A tie rod keeps the swinging head of a heat press square, and this post is the rod's fixed end. It is welded into two horizontal steel plates. The lower is 6 mm thick; the upper is 11 mm thick, with its top 57 mm above the lower one's underside. Counting from that underside, the centre of the rod's ball joint must sit at 289.65 mm. The ball is 12.7 mm high and is clamped down by a 3/8-24 bolt that reaches 19 mm below it. The rod pushes or pulls sideways with up to 150 N, and the ball's centre may not move more than 0.8 mm, or the print lands crooked. Yearly need: 300.

Stiffness sets the diameter, not strength. The ball's centre stands 233 mm above the upper plate. With a 20 mm bar, 150 N moves it 150 × 233³ / (3 × 210,000 × 7,854) = 0.38 mm. A 16 mm bar would move 0.93 mm, over the limit. The bending stress at the upper plate is only about 45 MPa.

The post is plain S355 round bar, which welds well, sawn to 283.3 mm so that the ball rests directly on its end. The only other work is a 3/8-24 thread in the top, 22 mm deep, so the bolt clamps the ball before it reaches the bottom. The bar passes through both plates, and the pair of welds holds it upright. It is powder coated with the base.

CAD program (FreeCAD, mm):

```python
"""Anchor post."""

import FreeCAD as App
import Part
from FreeCAD import Vector

TUBE = 22
TOP_RAIL_Z = 579
RUNNER_Z = TOP_RAIL_Z + TUBE / 2
RUNNER_T = 3
BASE_Z = RUNNER_Z + RUNNER_T + TUBE
POST_D = 20
TIE_THREAD = 9.525
TIE_PITCH = 25.4 / 24
BALL_W = 12.7
TIE_DROP = 5
TIE_BOLT_DEPTH = 22
FLOOR_Z = 916


def tapped(d, pitch, depth, place):
    """A blind thread; the drill runs three pitches deeper."""
    drill_d = d - pitch
    drill_depth = depth + 3 * pitch
    tip = 0.3 * drill_d
    thread = Part.makeCylinder(d / 2, depth, place - Vector(0, 0, depth))
    drill = Part.makeCylinder(drill_d / 2, drill_depth, place - Vector(0, 0, drill_depth))
    point = Part.makeCone(0, drill_d / 2, tip, place - Vector(0, 0, drill_depth + tip))
    return thread.multiFuse([drill, point]).removeSplitter()


TIE_Z = FLOOR_Z - TIE_DROP - BALL_W / 2
ANCHOR_L = TIE_Z - BALL_W / 2 - BASE_Z

post = Part.makeCylinder(POST_D / 2, ANCHOR_L)
result = post.cut(
    tapped(TIE_THREAD, TIE_PITCH, TIE_BOLT_DEPTH, Vector(0, 0, ANCHOR_L))
).removeSplitter()
Part.show(result)
```
